Eight coils must be kept off the iron over the rear half of a small motor's stator, and this part does it; 100,000 are needed a year. Taking the stator's rear face and axis as datum, the slots lie between eight pole necks 1.8 mm wide, and their outer walls are flats 8.8 mm from the axis. Toward the bore they end at the pole shoes, whose backs, measured along the pole, lie 6.7 mm from the axis at the neck and 6.4 mm at the tips. The stack is 11.2 mm long, or 11.0 at the shortest, and an equal lining comes from the other end. Slot mouths must stay open by 0.8 mm for the winding needle. Behind the face, a 12.005 mm spigot passes through the centre, and an end cap surrounds the coils with flats 8.95 mm from the axis, closing in by 2 degrees. Coils build up 1.1 mm, and three levels of 0.18 mm wire cross behind them. The windings may reach 130 °C.

Eight sleeves and an end frame in one piece call for injection moulding, in flame-retardant PA6 V0. Along the pole necks the sleeves are 0.54 mm thick at the root and 0.49 mm at the tip, as I don't expect thinner ones to fill over this length. They taper by 0.25 degrees and enter with 0.01 mm of play. At 5.5 mm long, two opposed sleeves just meet in the shortest stack.

Each pole gets a saddle 2.9 mm wide and 0.6 mm thick, with 0.5 mm radii where the wire turns. The rim and the inner cheeks are 2.6 mm high. The coil's top lies at 0.6 + 1.1 = 1.7 mm, which leaves 0.9 mm behind the cheeks for 0.54 mm of crossing wires. The cheeks' 12.2 mm bore clears the spigot by 0.1 mm. The rim's flats are 8.79 mm from the axis, so 0.07 mm is left to the cap at the rim's free end.

The part in CadQuery (millimetres):

```python
"""Insulator. The rear half. The wire crosses from pole to pole behind its tall cheeks, and its rim keeps it off the cap."""

import cadquery as cq
from math import cos, radians, sin, tan

EDGE = 0.2
SHEET = 0.35
STATOR_SHEETS = 32
STACK = STATOR_SHEETS * SHEET
POLES = 8
POLE_PITCH = 360 / POLES
YOKE = 8.8  # from the axis to the slots' outer walls
NECK = 1.8
SHOE_ROOT, SHOE_TIP = 6.7, 6.4  # from the axis to the back of a pole shoe
SLOT_MOUTH = 0.8  # passes the winding needle
SLEEVE = 0.55  # thinner sleeves don't fill
SLEEVE_PLAY, SLEEVE_DRAFT, SLOT_CORNER = 0.01, 0.25, 0.6
SLEEVE_L = (STACK - 0.2) / 2  # in the shortest stack their ends just meet
WALL = 0.6
REAR_RIM_H = 2.6
RIM_INSIDE, RIM = YOKE - SLEEVE, YOKE - SLEEVE_PLAY  # from the axis to the rim behind the coils
CHEEK_BORE, CHEEK = 12.2, 7.14  # the cheeks keep the coils out of the bore
SADDLE_W, SADDLE_R = NECK + 2 * SLEEVE, 0.5


def octagon(flat):
    """Eight flats at this distance from the axis, one square to each pole."""
    corner = flat / cos(radians(POLE_PITCH / 2))
    angles = [radians((pole + 0.5) * POLE_PITCH) for pole in range(POLES)]
    return cq.Workplane("XY").polyline([(corner * cos(a), corner * sin(a)) for a in angles]).close()


def slot_corners(inset=0):
    """A winding slot about +x, from one shoe's tip round to the next; an inset of SLEEVE gives the room for the wire."""
    half, share = radians(POLE_PITCH / 2), inset / SLEEVE
    lift, back = share * (CHEEK - SHOE_ROOT), YOKE - share * (YOKE - RIM_INSIDE)
    tip = (SHOE_TIP + lift, (SHOE_TIP + lift) * tan(half) - SLOT_MOUTH / 2 / cos(half))
    corners = [
        tip,
        (SHOE_ROOT + lift, NECK / 2 + inset),
        (back, NECK / 2 + inset),
        (back, back * tan(half) - SLOT_CORNER),
    ]
    side = [(x * cos(half) + y * sin(half), y * cos(half) - x * sin(half)) for x, y in corners]
    return [*side, *[(x, -y) for x, y in reversed(side)]]


def slot(inset, mouth=False):
    """A slot, this far inside the iron; the room for the wire opens into the bore by its mouth."""
    corners = slot_corners(inset)
    if mouth:
        bore = SHOE_TIP - NECK
        corners = [(bore, -SLOT_MOUTH / 2), *corners, (bore, SLOT_MOUTH / 2)]
    return corners


def drafted(corners, taper):
    """A slot's outline carried down the stack, narrowing by this angle."""
    top = cq.Wire.makePolygon([cq.Vector(x, y, 0) for x, y in corners], close=True)
    end = top.offset2D(-SLEEVE_L * tan(radians(taper)), "intersection")[0]
    end = end.moved(cq.Location(cq.Vector(0, 0, -SLEEVE_L)))
    return cq.Workplane(obj=cq.Solid.makeLoft([top, end]))


def sleeve():
    return (
        drafted(slot(SLEEVE_PLAY), SLEEVE_DRAFT)
        .edges("<Z")
        .chamfer(EDGE)
        .cut(drafted(slot(SLEEVE, mouth=True), -SLEEVE_DRAFT))
    )


def turned(body, angle):
    return body.rotate((0, 0, 0), (0, 0, 1), angle)


rim_h = REAR_RIM_H

room = cq.Workplane("XY").polyline(slot(SLEEVE, mouth=True)).close().extrude(rim_h)
lining = sleeve()
coil = (
    cq.Workplane("XY")
    .box(RIM_INSIDE - CHEEK, SADDLE_W, rim_h, centered=(False, True, False))
    .translate((CHEEK, 0, 0))
)
saddle = (
    cq.Workplane("XY")
    .box(RIM_INSIDE - CHEEK, SADDLE_W, WALL, centered=(False, True, False))
    .edges("|X and >Z")
    .fillet(SADDLE_R)
    .translate((CHEEK, 0, 0))
)

half = (
    octagon(RIM)
    .extrude(rim_h)
    .edges("|Z")
    .chamfer(SLOT_CORNER)
    .faces(">Z")
    .workplane(origin=(0, 0, rim_h))
    .hole(CHEEK_BORE)
)
for pole in range(POLES):
    half = half.cut(turned(room, (pole + 0.5) * POLE_PITCH))
    half = half.cut(turned(coil, pole * POLE_PITCH))
for pole in range(POLES):
    half = half.union(turned(saddle, pole * POLE_PITCH))
for pole in range(POLES):
    half = half.union(turned(lining, (pole + 0.5) * POLE_PITCH))

result = half
```
